Each thruster shaft of a small ROV leaves its dry housing through a replaceable seal unit, and this part is the unit's body: it holds two sprung lip seals of 4 x 8 x 3 mm with oil between them and seals in the housing's bore. From the floor of that bore, which is 14 mm wide with full width for 6.3 mm, the ground 4 mm shaft stays plain for 19.6 mm, the last 1.5 mm of which belong to a thrust washer; a clear sleeve of 11 mm bore covers the body from 7 mm to its outer end and closes the oil space. The shaft turns at 4,500 rpm both ways, the sea presses with 15.3 bar, the unit is pushed in by hand, and 900 are needed a year.

Washer and plain shaft leave 19.6 − 1.5 = 18.1 mm, so the spool is 18 mm long. It is turned from brass, which cuts fast and does not gall if the stainless shaft should touch it; the 4.4 mm bore leaves 0.2 mm all round.

Each end has an 8 mm pocket, 3 mm deep, for a lip seal. The 13.9 mm head carries an O-ring of 1.8 mm cord between 2 and 4.5 mm, inside the bore's full width. Its groove leaves a gap of 1.4 mm, a squeeze of 22%. The sea pushes the unit home with 1.53 × π/4 × (14² − 4²) = 216 N, so it needs no screws.

Under the sleeve the body narrows to 7 mm for 5 mm, which holds about 0.3 ml of oil. Two 1 mm holes join this waist to the bore: oil goes in through one while air leaves through the other.

The part in CadQuery (millimetres):

```python
"""Cartridge spool. A lip seal sits in each end. The waist holds the oil: it is filled from the bore through one pinhole, and vents through the other."""

import cadquery as cq

GROOVE_DEEP = 1.4
GROOVE_WIDE = 2.5
SPIGOT_PLAY = 0.1
SHAFT_D = 4
SEAT_D = 14
CARTRIDGE_L = 18
SPOOL_HEAD_L = 7
SPOOL_D = 11
SPOOL_WAIST = (7, 9, 14)  # diameter, from, to
LIP_SEAL = (8, 3)


def half_section(*corners):
    """The half section of a turned piece, from corners (diameter, z)."""
    return cq.Workplane("XZ").polyline([(d / 2, z) for d, z in corners]).close()


def groove_root(bore):
    return bore - 2 * GROOVE_DEEP


def spigot_groove(bore, z, play=SPIGOT_PLAY):
    """The corners of an O-ring groove in a spigot, from z upward."""
    land, root = bore - play, groove_root(bore)
    return (land, z), (root, z), (root, z + GROOVE_WIDE), (land, z + GROOVE_WIDE)


(seal_d, seal_l), (waist, low, high), bore, land = LIP_SEAL, SPOOL_WAIST, SHAFT_D + 0.4, SPOOL_D - 0.05
spool = half_section(
    (seal_d, 0), (SEAT_D - SPIGOT_PLAY, 0), *spigot_groove(SEAT_D, 2), (SEAT_D - SPIGOT_PLAY, SPOOL_HEAD_L),
    (land, SPOOL_HEAD_L), (land, low), (waist, low), (waist, high), (land, high), (land, CARTRIDGE_L),
    (seal_d, CARTRIDGE_L), (seal_d, CARTRIDGE_L - seal_l), (bore, CARTRIDGE_L - seal_l), (bore, seal_l), (seal_d, seal_l),
).revolve(360, (0, 0), (0, 1))
spool = spool.faces(">Z").edges().chamfer(0.3)
spool = spool.faces("<Z").edges(cq.selectors.RadiusNthSelector(0)).chamfer(0.3)
spool = spool.faces("<Z").edges(cq.selectors.RadiusNthSelector(-1)).chamfer(0.5)

pinholes = cq.Workplane("XZ", origin=(0, 0, (low + high) / 2)).circle(0.5).extrude(SPOOL_D / 2, both=True)

result = spool.cut(pinholes)
```
